A 17 kg spray tank drops into a bay in the drone's frame. We need a wear piece for the bay's walls that steers the tank in and keeps it from leaning. Six positions share one part: 3,600 a year.

Datum: the bay face of a frame beam, at mid-height. The face is flat from 27.5 mm above to 27.5 mm below, with nothing behind it further down. It has two M3 threads, 7 mm deep, 20.75 mm above and below the datum. The seated tank's wall stands at least 6.2 mm off the face at 29 mm up, and 7.8 mm off at 66 mm down. Its shoulder comes down to 31.5 mm above the datum.

Leave the wall at least 2 mm of play, and guide it over at least 85 mm of height. Wheeled tail-up, the tank leans with 30 N, possibly all on one piece's lower end. Fertiliser and grit get everywhere.

The wall needs play and a slippery face that fertiliser does not attack, so this is a plain acetal strip, 4 mm thick and 24 mm wide. That leaves at least 2.2 mm to the tank at the top and 3.8 mm at the bottom.

It runs from 29 mm above the datum to 66 mm below, 95 mm in all, and stays 2.5 mm under the tank's shoulder. The top 4 mm slope back to the beam at 45 degrees, so a tank lowered off-centre slides in and does not land on an edge.

Below the beam and deck the strip stands free for 38.5 mm. With 30 N at its end the stress is 30 x 38.5 / 64 mm³ = 18 MPa, well within acetal's strength.

Two countersunk holes take M3 screws, whose heads must not stand above the sliding face. A strip this simple is sawn and drilled from stock; a mould would add nothing.

CAD program (CadQuery, mm):

```python
"""Tank guide."""

import cadquery as cq

CLEAR = {3: 3.4, 4: 4.5, 5: 5.5}
TANK_GUIDE = (4, 24, (-66, 29), 4)
GUIDE_SCREW_Z = 20.75
SUNK_HEAD = 6.72


def guide(thickness, width, ends, lead_in):
    return (
        cq.Workplane("XZ")
        .polyline([(0, ends[0]), (thickness, ends[0]), (thickness, ends[1] - lead_in), (0, ends[1])])
        .close()
        .extrude(width / 2, both=True)
        .faces(">X")
        .workplane(origin=(0, 0, 0))
        .pushPoints([(0, -GUIDE_SCREW_Z), (0, GUIDE_SCREW_Z)])
        .cskHole(CLEAR[3], SUNK_HEAD, 90)
    )


result = guide(*TANK_GUIDE)
```
